- Stops two small ball bearings from creeping out of their bore in a robot's elbow.
- Datum: the elbow's mounting face for a reducer, which is fitted afterwards.
- Bearings: 32 outside, upper end 1.0 below the datum; the inner ring and a 23.5 mm shaft collar turn.
- A recess of 53.6 diameter, 1.0 deep, surrounds them.
- The reducer touches the datum only outside 49.1 diameter. Its O-ring groove begins at 55.5 and must stay clear.
- Light axial force; grease; no access once built.
- 1,500 a year.

The reducer can hold this part down, so it needs no screws: a flat ring is enough. I laser-cut it from 0.8 mm S235 and zinc-plate it.

The outside is 53 mm. It drops into the recess and reaches about 2 mm under the reducer's face, which starts at 49.1, so it cannot come out. It stays inside the O-ring groove.

The 29 mm hole covers 1.5 mm of the bearing's outer ring all round and clears the turning collar by 2.75 mm.

In a recess 1.0 mm deep, 0.8 mm of sheet leaves 0.2 mm free. The reducer therefore always seats on the elbow, and bearings of full width can move by no more than that 0.2 mm. Each may be up to 0.12 mm narrower, so the pair can move by 0.2 + 2 × 0.12 = 0.44 mm, plus whatever the bore's depth and the sheet stray. That still keeps them in their bore.

The model, in OpenSCAD:

```openscad
// Roll keeper. Its underside, z = 0, lies on the recess's floor, 1.0 below the datum; z points toward the reducer.

$fn = 96;

B6804_outer = 32;
keeper_diameter = 53;
KEEPER_SHEET = 0.8;

eps = 0.1;

module roll_keeper_blank() {
    difference() {
        circle(d = keeper_diameter);
        circle(r = B6804_outer / 2 - 1.5);
    }
}

module sheet_piece(thickness) {
    linear_extrude(height = thickness)
        children();
}

sheet_piece(KEEPER_SHEET)
    roll_keeper_blank();
```
